- One sheet of the wound core in a small outer-rotor motor. Thirty sheets make a stack 6.0 mm long; 30,000 sheets a year.
- The core has nine teeth and faces twelve magnets, whose inner faces turn at 8.28 mm from the axis.
- Each tooth carries about 12.8 µWb, alternating at up to 2,830 Hz.
- It sits on a tube of 7.46 mm diameter with a flat 3.58 mm from the axis; the flat lies under the middle of one tooth and needs a bond line.
- Each tooth is wound in place with 17 turns of wire, 0.3 mm over its enamel, on 0.2 mm of insulation in the slots.
- Torque on the stack: 19 mN m in bursts.
- Outdoor vehicle, -10 to 80 °C.

At 2,830 Hz eddy currents rule out thick sheet, and thirty to a 6.0 mm stack makes each 0.2 mm. At 30,000 a year the sheets of electrical steel are stamped: pilots and bore first, then the slots, then the blank.

- Teeth are 1.25 mm wide: 12.8 µWb / (1.25 x 6.0 mm²) = 1.7 T, about as much as this steel carries well. Wider teeth would take room from the copper.
- The outside is 16.0 mm, a 0.28 mm gap to the magnets.
- Pole shoes 0.7 mm thick keep the turns on the tooth. The slot opening is 1.3 mm; with insulation on both sides 0.9 mm is left for the 0.3 mm wire to enter.
- The 7.5 mm bore and its flat at 3.6 mm leave 0.02 mm for adhesive, and the flat fixes the angle.
- Slot corners have R 0.3, so that the insulation can cover them.

The model, in FreeCAD:

```python
"""Stator lamination."""

import FreeCAD as App
import Part
from FreeCAD import Vector
from math import asin, atan2, cos, degrees, radians, sin, sqrt

TEETH = 9
TOOTH_PITCH = 360 / TEETH
STATOR_D = 16.0
STATOR_BORE = 7.5
STATOR_FLAT = 3.6  # from the axis, under the first tooth; clocks the stack on its tube
ROOT_D = 8.9
TOOTH_W = 1.25
SHOE_T = 0.7
SLOT_OPENING = 1.3
SLOT_R = 0.3
SHEET_T = 0.2


def polar(radius, angle):
    return Vector(radius * cos(radians(angle)), radius * sin(radians(angle)), 0)


def arc(start, through, end):
    return Part.Arc(start, through, end).toShape()


def centre_arc(radius, start, end):
    """Arc about the axis between two angles."""
    return arc(polar(radius, start), polar(radius, (start + end) / 2), polar(radius, end))


def shoe_arc():
    """Middle radius and half angle between the centres of a pole shoe's round ends."""
    middle = (STATOR_D - SHOE_T) / 2
    return middle, TOOTH_PITCH / 2 - degrees(asin((SLOT_OPENING / 2 + SHOE_T / 2) / middle))


def slot_corner(radius, side):
    """Fillet between a tooth's flank and an arc about the axis; side is 1 outside the arc, -1 inside.

    Returns the fillet, its end on the flank and the angle of its end on the arc.
    """
    y = TOOTH_W / 2 + SLOT_R
    centre = Vector(sqrt((radius + side * SLOT_R) ** 2 - y ** 2), y, 0)
    angle = degrees(atan2(centre.y, centre.x))
    on_arc = polar(radius, angle)
    on_flank = Vector(centre.x, TOOTH_W / 2, 0)
    bisector = (on_arc - centre) + (on_flank - centre)
    bisector.normalize()
    return arc(on_arc, centre + bisector * SLOT_R, on_flank), on_flank, angle


def stator_outline():
    """Yoke, teeth and pole shoes."""
    middle, half = shoe_arc()
    inner = middle - SHOE_T / 2
    outer = middle + SHOE_T / 2
    root_fillet, root_end, root_angle = slot_corner(ROOT_D / 2, 1)
    shoe_fillet, shoe_end, shoe_angle = slot_corner(inner, -1)

    # one side of a tooth, from the root out to the tip of its shoe
    flank = [
        root_fillet,
        Part.LineSegment(root_end, shoe_end).toShape(),
        shoe_fillet,
        centre_arc(inner, shoe_angle, half),
        arc(polar(inner, half), polar(middle, half) + polar(SHOE_T / 2, half + 90), polar(outer, half)),
    ]
    tooth = [e.mirror(Vector(0, 0, 0), Vector(0, 1, 0)) for e in flank]
    tooth.append(centre_arc(outer, -half, half))
    tooth += reversed(flank)
    tooth.append(centre_arc(ROOT_D / 2, root_angle, TOOTH_PITCH - root_angle))

    edges = []
    for i in range(TEETH):
        edges += [e.rotated(Vector(0, 0, 0), Vector(0, 0, 1), i * TOOTH_PITCH) for e in tooth]
    return Part.Face(Part.Wire(edges))


sheet = stator_outline().extrude(Vector(0, 0, SHEET_T))

flat_y = sqrt((STATOR_BORE / 2) ** 2 - STATOR_FLAT ** 2)
flat_start = Vector(STATOR_FLAT, -flat_y, 0)
flat_end = Vector(STATOR_FLAT, flat_y, 0)
bore = Part.Face(Part.Wire([
    Part.LineSegment(flat_start, flat_end).toShape(),
    arc(flat_end, Vector(-STATOR_BORE / 2, 0, 0), flat_start),
])).extrude(Vector(0, 0, SHEET_T))

result = sheet.cut(bore)
Part.show(result)
```
